- Purpose: one strut of the toggle that locks a sack gripper's jaw shut. Each toggle has four, two in line on either side of a cylinder's rod eye.
- Its two pins are 16 mm across, with centres 50 mm apart.
- Each pin turns in a thin bush pressed into the strut, 18 mm outside and 7.9 mm long. Nobody will grease it.
- The rod eye is 21 mm wide and the fixed posts stand 33 mm from the middle. On each side, two overlapping struts and a spacer share the 22 mm or so between.
- Load: 2.7 kN of compression along the toggle, half on each side. It swings up to 72° at every sack.
- Number needed: 1,600 a year.
- Dust and damp.

A strut this short won't buckle, so the pins decide its size. I laser cut it from 7.94 mm S355 plate, which backs the 7.9 mm bush over its whole length. Two struts take about 16 mm of the 22, leaving room for the spacer.

The ends are 15 mm in radius, joined by straight sides. Round each 18 mm hole that leaves 6 mm of metal, and 1.35 kN over the 12 × 7.94 mm beside the hole is 14 MPa. On the bush, the pressure is about 11 MPa, light for a dry lining.

Both holes are reamed in one jig, because the struts on either side of the rod eye share the load evenly only if their 50 mm spacing matches. How far the toggle passes its centre is set by the end of the cylinder's stroke. The strut is the same from either side and either end, so one piece fits all the places. It is zinc plated.

CAD program (CadQuery, mm):

```python
"""Toggle link."""

import cadquery as cq

TOGGLE_BUSH = (16, 18, 7.9)
TOGGLE_L = 50
TOGGLE_T = 7.94

link = (
    cq.Workplane("XY")
    .center(TOGGLE_L / 2, 0)
    .slot2D(TOGGLE_L + 2 * 15, 2 * 15)
    .extrude(TOGGLE_T)
    .pushPoints([(-TOGGLE_L / 2, 0), (TOGGLE_L / 2, 0)])
    .circle(TOGGLE_BUSH[1] / 2)
    .cutThruAll()
)

result = link
```
